This fitting joins a landing leg, a 26 mm tube, to the underside of a drone's frame. Put the datum where the leg's axis meets that underside, with x along the frame toward the leg's end, y outboard and z down. The leg's plane leans 28 degrees outboard, and within it the leg rakes 29 degrees toward +x; the tube starts 16 mm down the axis and has a 5.5 mm cross hole, square to the leg's plane, at 45 mm. The frame's side member offers M5 threads at x = -32 and -58 on y = 0, and its flange ends 10 mm inboard. A cross member, 5 mm higher, has M5 threads at x = -5.4, y = -28 and -44. A hard landing pushes up with 250 N, 125 mm outboard and 236 mm below; 6,000 a year, often wet.

The landing load tries to roll the fitting about the flange's outer edge, about 13 mm from the screw line, with 250 N x 0.112 m = 28 N m. Held by the side member's screws alone, it would pull on them with about 2.2 kN. So a wing reaches inboard to the cross member, where the farther screw sees roughly 0.3 kN.

The compound angles suit a casting. I die-cast it in A380 with the mould opening along the leg, so the socket's core pulls straight, and the flange and wing are cut to the frame's plane. Both are 6 mm thick, and a cored pad rises 5 mm to meet the cross member. One rib stiffens the flange, another the wing.

The bore is finished to 26.2 mm and holds 64 mm of tube, with room for glue and an M5 cross bolt. The wall is about 3 mm at the mouth and thickens toward the frame with the draft. Powder coat keeps the wet off.

CAD program (FreeCAD, mm):

```python
"""Leg socket A."""

import math
import FreeCAD as App
import Part
from FreeCAD import Vector

DRAFT = 1
CAST_DRAFT = 2
CLEAR = {3: 3.4, 4: 4.5, 5: 5.5, 6: 6.6, 8: 8.5}
CHANNEL_T = 5
SKID_D = 26
SKID_LEAN = 28
LEG_RAKE = 29
SOCKET_L, SOCKET_W, SOCKET_FLANGE, SOCKET_BOLT, LEG_END = 80, 35, 6, 45, 16
SOCKET_SCREWS, WING_X, WING_SCREWS = (-32, -58), -5.4, (28, 44)  # two in the side member; two in the cross member, against the legs' splay
X = Vector(1, 0, 0)
Y = Vector(0, 1, 0)
Z = Vector(0, 0, 1)


def slope(angle):
    return math.tan(math.radians(angle))


def rect(x0, x1, y0, y1):
    return [(x0, y0), (x1, y0), (x1, y1), (x0, y1)]


def outline(points, z, r=0, inset=0):
    """A counterclockwise polygon at height z, moved in by inset, its corners rounded by r."""
    corners = [Vector(x, y, z) for x, y in points]
    radius = r - inset if r else 0
    arcs = []
    for k, corner in enumerate(corners):
        a = (corner - corners[k - 1]).normalize()
        b = (corners[(k + 1) % len(corners)] - corner).normalize()
        moved = corner + Z.cross(a + b) * (inset / (1 + a.dot(b)))
        run = radius * math.tan(a.getAngle(b) / 2)
        first, last = moved - a * run, moved + b * run
        centre = first + Z.cross(a) * radius
        middle = centre + (moved - centre).normalize() * radius if r else moved
        arcs.append((first, middle, last))
    edges = []
    for k, (first, middle, last) in enumerate(arcs):
        if r:
            edges.append(Part.Arc(first, middle, last).toShape())
        edges.append(Part.LineSegment(last, arcs[(k + 1) % len(arcs)][0]).toShape())
    return Part.Wire(edges)


def prism(points, start, end, draft, r=0):
    """The polygon drawn from start to end along Z, narrowing by draft."""
    inset = abs(end - start) * slope(draft)
    return Part.makeLoft([outline(points, start, r), outline(points, end, r, inset)], True, True)


def drill_point(d):
    return d / 2 / slope(59)


def bore(at, way, d, depth):
    hole = Part.makeCylinder(d / 2, depth, at, way)
    return hole.fuse(Part.makeCone(d / 2, 0, drill_point(d), at + way * depth, way))


# The frame's underside in the leg socket's coordinates, whose z runs down the leg; x points along the frame toward that leg's end.
seat = App.Placement(Vector(0, 0, 0), App.Rotation(Y, -LEG_RAKE) * App.Rotation(X, SKID_LEAN))
seat_normal = seat.Rotation.multVec(Z)

SOCKET_START = -45
SOCKET_SPOT = SOCKET_W / 2 + 0.8 - (SOCKET_BOLT - 4 - SOCKET_START) * slope(DRAFT)  # the flank under the cross bolt's head

start, reach = SOCKET_START, WING_SCREWS[1] + 10


def shadow(x0, x1, y0, y1):
    """A rectangle of the seat, y outboard, seen along the leg."""
    corners = [seat.multVec(Vector(x, y, 0)) for x, y in rect(x0, x1, y0, y1)]
    return [(p.x, p.y) for p in corners]


def between(z0, z1):
    return Part.makeBox(300, 300, z1 - z0, Vector(-150, -150, z0)).transformed(seat.toMatrix())


# flange and wing
flange = prism(shadow(-72, 0, -13, 13), start, 30, DRAFT, 4).common(between(-50, SOCKET_FLANGE))
wing = prism(shadow(-14, 10, -reach, 0), start, 30, DRAFT, 4).common(between(-50, SOCKET_FLANGE))

w, h = SOCKET_W + 3, SOCKET_W + 1.6
body = prism(rect(-w / 2, w / 2, -h / 2, h / 2), start, SOCKET_L, DRAFT, 15)

side = [Vector(x, -30, z) for x, z in ((-62, -45), (-61, -24), (-13, 70), (0, 70), (0, -45), (-62, -45))]
gusset = prism(rect(-70, 0, 5, 11), start, SOCKET_L, 0.7)
gusset = gusset.common(Part.Face(Part.makePolygon(side)).extrude(Vector(0, 60, 0)))

side = [Vector(-40, -y, z) for y, z in ((50, -45), (50, -22), (13, 56), (0, 56), (0, -45), (50, -45))]
brace = prism(shadow(1, 8, 2 - reach, 0), start, SOCKET_L, 0.7)
brace = brace.common(Part.Face(Part.makePolygon(side)).extrude(Vector(80, 0, 0)))

socket = body.multiFuse([flange, wing, gusset, brace]).removeSplitter()
socket = socket.cut(between(-100, 0))

# reaches up to the cross member
pad = prism(shadow(-10, 5, 4 - reach, -20), 5, start, DRAFT, 3).common(between(-CHANNEL_T, 0))
socket = socket.fuse(pad).removeSplitter()
# cored out
core = prism(shadow(-6, 1, 8 - reach, -24), start, 10, DRAFT, 1.5).common(between(-CHANNEL_T - 1, 0))
socket = socket.cut(core)

r, depth = (SKID_D - 1.5) / 2, LEG_END + 20
socket = socket.cut(Part.makeCone(r, r - depth * slope(CAST_DRAFT), depth, Vector(0, 0, -20)))

holes = [bore(Vector(0, 0, SOCKET_L), -Z, SKID_D + 0.2, SOCKET_L - LEG_END),
         bore(Vector(0, SOCKET_SPOT, SOCKET_BOLT), -Y, CLEAR[5], SOCKET_W)]
for x in SOCKET_SCREWS:
    holes.append(bore(seat.multVec(Vector(x, 0, 0)), seat_normal, CLEAR[5], SOCKET_FLANGE + 1))
for y in WING_SCREWS:
    holes.append(bore(seat.multVec(Vector(WING_X, -y, -CHANNEL_T)), seat_normal, CLEAR[5], CHANNEL_T + SOCKET_FLANGE + 1))
for hole in holes:
    socket = socket.cut(hole)

result = socket.removeSplitter()
Part.show(result)
```
